- Drives a mower's generator from the engine shaft, just above the blade.
- Engine shaft: 25.4 mm diameter, 6.35 mm key, 2,850 rpm.
- Along the shaft it is clamped between a 34.9 mm shoulder and the 44 mm blade hub, 24 mm apart; the belt runs midway.
- Belt: XPA wedge belt, 12.7 x 10 mm, datum length 732 mm, at 224.4 mm centres.
- Generator: pulley of 80 mm datum diameter; it should turn at about 3,560 rpm.
- Power: 1.5 kW electrical, about 5.9 N·m on this shaft.
- It must come out downward through a hatch 124 mm wide.
- Grass dust and damp; 500 a year.

Speed sets the diameter: 80 × 3,560 / 2,850 gives a datum diameter of 100 mm. The belt length confirms it: 2 × 224.4 + π × 90 + 0.4 = 732 mm.

The outside is 105.5 mm, which passes the hatch. The groove has a 34° angle, is 12.7 mm wide at the rim and 13.75 mm deep. The belt's underside stays almost 4 mm off the bottom, so it wedges on its flanks. A flange 5.65 mm thick remains on each side.

Torque is small: 5.9 N·m on a 50 mm radius is a belt pull of 118 N. The pulley also passes on the blade's clamping force, so it is solid from face to face, with no web. Turning from an S235 billet gives groove and bore without a casting pattern. The keyway is broached right through, 3 mm deep, so that one long key can run on into the blade hub.

The part in build123d (millimetres):

```python
"""Engine pulley."""

import math
from functools import cache
from build123d import *

CRANK_D = 25.4
CRANK_KEY = 6.35
PULLEY_W = 24
PULLEY_D = (100, 80)
BELT_W = 12.7
BELT_TOP = 2.75
GROOVE_ANGLE = 34
GROOVE_DEEP = 13.75
UP = (Align.CENTER, Align.CENTER, Align.MIN)


def polygon(corners, radius=0):
    """A flat face; radius rounds all its corners, or those of a dict {index: radius}."""
    face = Face(Wire.make_polygon([Vector(*p) for p in corners]))
    for k, r in (radius if isinstance(radius, dict) else dict.fromkeys(range(len(corners)), radius) if radius else {}).items():
        face = face.fillet_2d(r, [face.vertices().sort_by_distance((*corners[k], 0))[0]])
    return face if face.normal_at().Z > 0 else -face


def ring_section(bore, d, length, edge=0.5):
    """Radius and height round a plain sleeve with broken edges."""
    r, big = bore / 2, d / 2
    return [(r + edge, 0), (big - edge, 0), (big, edge), (big, length - edge), (big - edge, length), (r + edge, length), (r, length - edge), (r, edge)]


def turned(*section, radius=None):
    """Revolves (radius, z) corners about z in the open part; radius rounds the corners of a dict {index: radius}."""
    revolve(Plane.XZ * polygon(section, radius or 0), Axis.Z)


def keyway(bore, width, reach, length):
    """A bore through the open part from z = 0, with its keyway toward +x."""
    Cylinder(bore / 2, length, align=UP, mode=Mode.SUBTRACT)
    Box(reach, width, length, align=(Align.MIN, Align.CENTER, Align.MIN), mode=Mode.SUBTRACT)


def pulley_section(pitch_d, bore):
    rim, middle = pitch_d / 2 + BELT_TOP, PULLEY_W / 2
    floor = BELT_W / 2 - GROOVE_DEEP * math.tan(math.radians(GROOVE_ANGLE / 2))
    plain = ring_section(bore, 2 * rim, PULLEY_W, 0.8)
    return [*plain[:3], (rim, middle - BELT_W / 2), (rim - GROOVE_DEEP, middle - floor), (rim - GROOVE_DEEP, middle + floor), (rim, middle + BELT_W / 2), *plain[3:]]


@cache
def make_engine_pulley():
    with BuildPart() as pulley:
        turned(*pulley_section(PULLEY_D[0], CRANK_D))
        keyway(CRANK_D, CRANK_KEY, CRANK_D / 2 + 3, PULLEY_W)
    return pulley.part


result = make_engine_pulley()
```
